Three places in a small servo gearbox need the same small bearing, 9,000 pieces a year. Each sits in a blind seat, 2.2 mm in diameter, in an aluminium case and carries a hardened 1.494 mm journal.

Measure from the bearing's gear-side face. At the worst place the shaft's shoulder stands 0.1 mm off, with a 0.1 mm fillet at the journal's root. The journal reaches 2.0 mm in and ends in a 0.2 mm chamfer. The outside of the case is 3.0 mm away. A 9 mm ball bearing lies beside it at the same height, 5.7 mm from axis to axis.

The radial load there is 160 N for moments and about 41 N lasting. The fastest shaft turns at about 1,400 rpm. Grease is put in once, at assembly. Assemblers must not be able to fit the piece the wrong way round.

The ball bearing's edge is 1.2 mm from this shaft's axis, which rules out a rolling bearing and holds the outside to 2.2 mm. A plain phosphor bronze bush, turned and reamed, fits in that.

It is 2.2 mm long, which leaves 0.8 mm to the outside of the case for the seat's floor. After the journal's end chamfer and the bush's mouth, 1.7 mm carries load: 160 / (1.5 x 1.7) = 63 MPa, for moments only.

The outside is 0.015 mm over the seat for a press fit, with 0.1 mm chamfers to lead it in. The 1.5 mm bore is the size after pressing, when a polished pin has sized it; it leaves 0.006 mm of play. A 0.1 mm chamfer in the bore's mouth clears the shaft's fillet. Both ends have it, so the bush can't go in the wrong way round.

The model, in build123d:

```python
"""Shaft bush."""

from collections import namedtuple
from build123d import *

PRESS = 0.015
Bush = namedtuple("Bush", "bore d length")
SHAFT_BUSH = Bush(1.5, 2.2, 2.2)
BUSH_CHAMFER = 0.1
TOP_FILLET = 0.1  # ground at the root of the shaft's journal, and cleared by a chamfer in the bush's bore
UP = (Align.CENTER, Align.CENTER, Align.MIN)
size = SHAFT_BUSH
mouth = TOP_FILLET

with BuildPart() as bush:
    Cylinder((size.d + PRESS) / 2, size.length, align=UP)
    chamfer(bush.edges().filter_by(GeomType.CIRCLE), BUSH_CHAMFER)
    Hole(size.bore / 2)
    if mouth:
        chamfer(bush.edges().filter_by(GeomType.CIRCLE).group_by(SortBy.RADIUS)[0], mouth)

result = bush.part
```
